An adjusting needle on an air cylinder must never be blown or screwed out of its cap, yet service staff must be able to remove it. This part keeps it in.

From the surface of the cap's pad, the hole is threaded M9 x 0.5 to 3.55 mm deep and continues at 8.5 mm to a flat step at 4.3 mm. Inside the step a 6.6 mm bore goes on. The needle's 4.5 mm neck passes through your part and turns in it; its 6.5 mm collar comes up against your underside, which must lie at 4.3 mm. Stay below the pad's surface.

Air pushes with 86 N at most. A fitter who forces the needle with 2 N m lifts with about 2.2 kN. The cap is cast aluminium, and the place is washed down. Yearly need: 60,000.

What settles this part is the forced needle, at 2.2 kN, and not the air. A screw ring spreads that load over a thread and can still be taken out. It is turned from 304 stainless bar, which does not rust in wash water.

- It is 4 mm thick and ends 0.3 mm below the pad.
- The M9 x 0.5 thread is 2.5 mm long and should hold about 4.5 kN in the cast cap, an estimate to be tested. Thread locker keeps it from turning with the needle.
- Below the thread an 8.3 mm nose passes the unthreaded end of the hole and sits on the step. That fixes the height of the needle's open stop.
- The 4.7 mm hole gives the neck 0.2 mm of play. The collar bears on the ring between 4.7 and 6.5 mm: 2,200 / 15.8 = 139 MPa.
- A slot 1.5 mm wide and 0.8 mm deep takes a forked driver, which straddles the needle.

The part in CadQuery (millimetres):

```python
"""Needle retainer. A slotted screw ring; it stands on its nose, which is also the needle's open stop."""

import cadquery as cq

RETAINER_D = 9
RETAINER_THREAD_L = 2.5
RETAINER_T, RETAINER_NOSE_D = 4, 8.3  # the nose seats on a step in the cap
SLOT_W, SLOT_DEPTH = 1.5, 0.8  # for a forked driver
NECK_D, NECK_PLAY = 4.5, 0.2

nose, crest = RETAINER_NOSE_D / 2, RETAINER_D / 2
thread = RETAINER_T - RETAINER_THREAD_L
retainer = (
    cq.Workplane("XZ")
    .polyline([(0, 0), (nose, 0), (nose, thread), (crest, thread + crest - nose), (crest, RETAINER_T), (0, RETAINER_T)])
    .close()
    .revolve(360, (0, 0, 0), (0, 1, 0))
    .faces(">Z")
    .workplane(origin=(0, 0, RETAINER_T))
    .hole(NECK_D + NECK_PLAY)
)
slot = cq.Workplane("XY", origin=(0, 0, RETAINER_T - SLOT_DEPTH)).rect(2 * RETAINER_D, SLOT_W).extrude(SLOT_DEPTH)

result = retainer.cut(slot)
```
